The last section of a collaborative robot's wrist sits between the hub on the last joint, whose face is taken as zero, and the tool flange at 40 mm; it carries a 5 kg tool and up to 28 N m, and houses a 54 mm round circuit board with its plugs. Hub and flange each enter it with a 57.96 mm spigot 2 mm long, four M3 screws on a 64 mm circle run from the flange to the hub at 45°, 135°, 225° and 315°, and a 3 mm dowel at 180° sets the angle at each end. People guide the arm by hand here, so it must be easy to find, with two M5 push buttons 10 mm long and an M8 x 1 socket for the gripper's cable; the flange is 73 mm across, and 150 are needed a year.

It is a tube by nature, so I turn it from 6061 tube. The bore is 58 mm, which centres both spigots and leaves 2 mm round the board. The outside is 78 mm: a 10 mm wall has room for the screws' 3.4 mm holes and gives the M5 buttons thread over their whole length.

The four long screws pass right through and clamp flange, ring and hub in one go, so the ring needs no threads of its own for that. A 3 mm dowel hole 6.5 mm deep in each end keeps the tool's angle when the wrist is opened.

The buttons sit at 247° and 293°, 8 mm from the hub, close enough for one hand. The socket is opposite, at 90°, so its cable stays away from the fingers. The last 5 mm bevel down to the flange's 73 mm, set off by a groove 1 mm wide and 0.4 mm deep. White paint makes the ring easy to find.

CAD program (build123d, mm):

```python
"""Tool ring. The hub's face lies at z = 33 and the flange's at z = 73."""

import math
from build123d import *

CLEARANCE = {2.5: 2.9, 3: 3.4, 4: 4.5, 5: 5.5, 6: 6.6, 8: 9.0, 10: 11.0}
LEAD = 0.5  # lead-in chamfer
DOWEL_D = 3
DOWEL_DEPTH = 5
TOOL_D = 78
TOOL_BORE = 58
TOOL_PCD = 64
TOOL_RING_Z = 33
TOOL_FLANGE_Z = 73
TOOL_BEVEL, TOOL_SEAM_W, TOOL_SEAM_DEPTH = 5, 1, 0.4  # the ring's end, and the fine groove that sets it off
TOOL_SEAM_Z = TOOL_FLANGE_Z - TOOL_BEVEL - TOOL_SEAM_W
TOOL_FLANGE_D = 73
PEG_ANGLES = (247, 293)
PEG_Z = 41
PAD_ANGLE = 90
PAD_Z = 47
SOCKET_M = 8
DOWN = (Align.CENTER, Align.CENTER, Align.MAX)


def polar(r, degrees):
    return r * math.cos(math.radians(degrees)), r * math.sin(math.radians(degrees))


def bolt_circle(pcd, count, start=0):
    return [polar(pcd / 2, start + 360 * k / count) for k in range(count)]


def outline(points, plane=Plane.XY):
    with BuildSketch(plane) as sketch:
        Polygon(*points, align=None)
    return sketch.sketch


def turned(points):
    """A solid of revolution about z, from its half section as (radius, z)."""
    with BuildPart() as part:
        revolve(outline(points, Plane.XZ), Axis.Z)
    return part.part


def ring(outside, inside, z0, z1):
    return turned([(inside / 2, z0), (outside / 2, z0), (outside / 2, z1), (inside / 2, z1)])


def holes(spots, d, top, depth, plane=Plane.XY):
    """Sinks round holes into the part being built, from the level top of the plane against its normal."""
    with Locations(*[plane.location * Pos(x, y, top) for x, y in spots]):
        Cylinder(d / 2, depth, align=DOWN, mode=Mode.SUBTRACT)


UNDER = Plane.XY.rotated((180, 0, 0))  # for features that are cut from below; y and z change sign


def from_below(spots):
    return [(x, -y) for x, y in spots]


TOOL_SPOTS = bolt_circle(TOOL_PCD, 4, 45)
TOOL_DOWEL = [polar(TOOL_PCD / 2, 180)]


def radial_plane(angle, z):
    """On the tool ring's outside, facing out."""
    return Plane((*polar(TOOL_D / 2, angle), z), (0, 0, 1), (*polar(1, angle), 0))


def tool_ring_section():
    r, bore = TOOL_D / 2, TOOL_BORE / 2
    outside = [(r - LEAD, TOOL_RING_Z), (r, TOOL_RING_Z + LEAD), (r, TOOL_FLANGE_Z - TOOL_BEVEL), (TOOL_FLANGE_D / 2, TOOL_FLANGE_Z)]
    inside = [(bore + LEAD, TOOL_RING_Z), (bore, TOOL_RING_Z + LEAD), (bore, TOOL_FLANGE_Z - LEAD), (bore + LEAD, TOOL_FLANGE_Z)]
    return outside, inside


outside, inside = tool_ring_section()
wall = (TOOL_D - TOOL_BORE) / 2
with BuildPart() as part:
    add(turned(outside + inside[::-1]))
    add(ring(TOOL_D + 2, TOOL_D - 2 * TOOL_SEAM_DEPTH, TOOL_SEAM_Z, TOOL_SEAM_Z + TOOL_SEAM_W), mode=Mode.SUBTRACT)
    holes(TOOL_SPOTS, CLEARANCE[3], TOOL_FLANGE_Z, TOOL_FLANGE_Z - TOOL_RING_Z)
    holes(TOOL_DOWEL, DOWEL_D, TOOL_FLANGE_Z, DOWEL_DEPTH + 1.5)
    holes(from_below(TOOL_DOWEL), DOWEL_D, -TOOL_RING_Z, DOWEL_DEPTH + 1.5, UNDER)
    for angle in PEG_ANGLES:
        holes([(0, 0)], 5, 0, wall + 1, radial_plane(angle, PEG_Z))
    holes([(0, 0)], SOCKET_M, 0, wall + 1, radial_plane(PAD_ANGLE, PAD_Z))

result = part.part
```
